A tuner's front unit slides rearwards into its steel chassis and is held at each end by one of these. Two a set makes 60,000 a year, the same piece left and right.

Measure from the inner face of the chassis's side wall, the front unit's mounting plane, and mid-height. On that plane stand two plastic bosses, 6.6 mm in from the wall and 7 mm above and below mid-height, with pilot holes for 3 mm tapping screws. The wall is 0.8 mm thick and starts 3.4 mm behind the plane. It has a 3.4 mm hole, 9.5 mm behind the plane at mid-height, for an M3 × 6 screw from outside. The chassis floor is 15.2 mm below mid-height.

Allow for a front unit that arrives 1.5 mm off to one side. At worst one bracket takes a whole 30 N push on the front. It must also conduct, since a ground lead is screwed to one of them.

An angle of galvanised steel, 0.8 mm thick and 24 mm high, does all of this in one stamping from a progressive die. The zinc keeps it conductive without a later coat.

The short leg, 11 mm, lies on the bosses, with two 3.4 mm holes. The long leg runs back beside the chassis wall with 0.3 mm of play. A collar drawn inwards from it holds the M3 thread: 1 mm of collar and 0.8 mm of sheet give 3.6 turns, so no loose nut is needed.

The last 5 mm bends inwards by 20°. Its tip is 5 · sin 20° = 1.7 mm in, and with the play it finds the chassis from 2 mm off.

A 30 N push acts about 5.9 mm from the middle of the long leg's sheet. The bend sees 30 · 5.9 / (24 · 0.8² / 6) = 69 MPa, low for this steel. Two equal holes about mid-height let one shape serve both ends.

The part in FreeCAD (millimetres):

```python
"""End bracket. About the outer corner of its bend, at half height."""

import math

import FreeCAD as App
import Part
from FreeCAD import Vector

SHEET = 0.8  # steel, bent at an inside radius of one thickness
M3 = 3
M3_CLEAR = 3.4
COLLAR = 1  # with the sheet 3.6 turns, which strip at 2 kN, twice the screw's preload
BRACKET_H = 24
BRACKET_A = 11
BRACKET_B = 16
BRACKET_HOLE, BRACKET_PITCH, BRACKET_TAP = 6.3, 14, 9.5
TOE = 5
TOE_ANGLE = 20

angle = math.radians(TOE_ANGLE)
toe = (-TOE * math.sin(angle), BRACKET_B + TOE * math.cos(angle))
toe_inner = (toe[0] - SHEET * math.cos(angle), toe[1] - SHEET * math.sin(angle))
bend_inner = (-SHEET, BRACKET_B - SHEET * math.tan(angle / 2))

profile = [
    Vector(x, y, -BRACKET_H / 2)
    for x, y in [
        (-BRACKET_A, 0), (0, 0), (0, BRACKET_B), toe,
        toe_inner, bend_inner, (-SHEET, SHEET), (-BRACKET_A, SHEET),
    ]
]
bracket = Part.Face(Part.makePolygon(profile + profile[:1])).extrude(Vector(0, 0, BRACKET_H))
for (x, y), radius in [
    ((0, 0), 2 * SHEET),
    ((-SHEET, SHEET), SHEET),
    ((0, BRACKET_B), 2 * SHEET),
    (bend_inner, SHEET),
]:
    corner = Vector(x, y, 0)
    edge = min(bracket.Edges, key=lambda e: e.CenterOfMass.distanceToPoint(corner))
    bracket = bracket.makeFillet(radius, [edge])

holes = [
    Part.makeCylinder(
        M3_CLEAR / 2, SHEET, Vector(-BRACKET_HOLE, 0, s * BRACKET_PITCH / 2), Vector(0, 1, 0)
    )
    for s in (-1, 1)
]

# Collar with an M3 thread, drawn up from the sheet's inner face
collar = Part.makeCylinder(
    (M3 + SHEET) / 2, COLLAR, Vector(-SHEET, BRACKET_TAP, 0), Vector(-1, 0, 0)
)
tap = Part.makeCylinder(
    M3 / 2, SHEET + COLLAR, Vector(0, BRACKET_TAP, 0), Vector(-1, 0, 0)
)

result = bracket.cut(holes).fuse(collar).cut(tap)
Part.show(result)
```
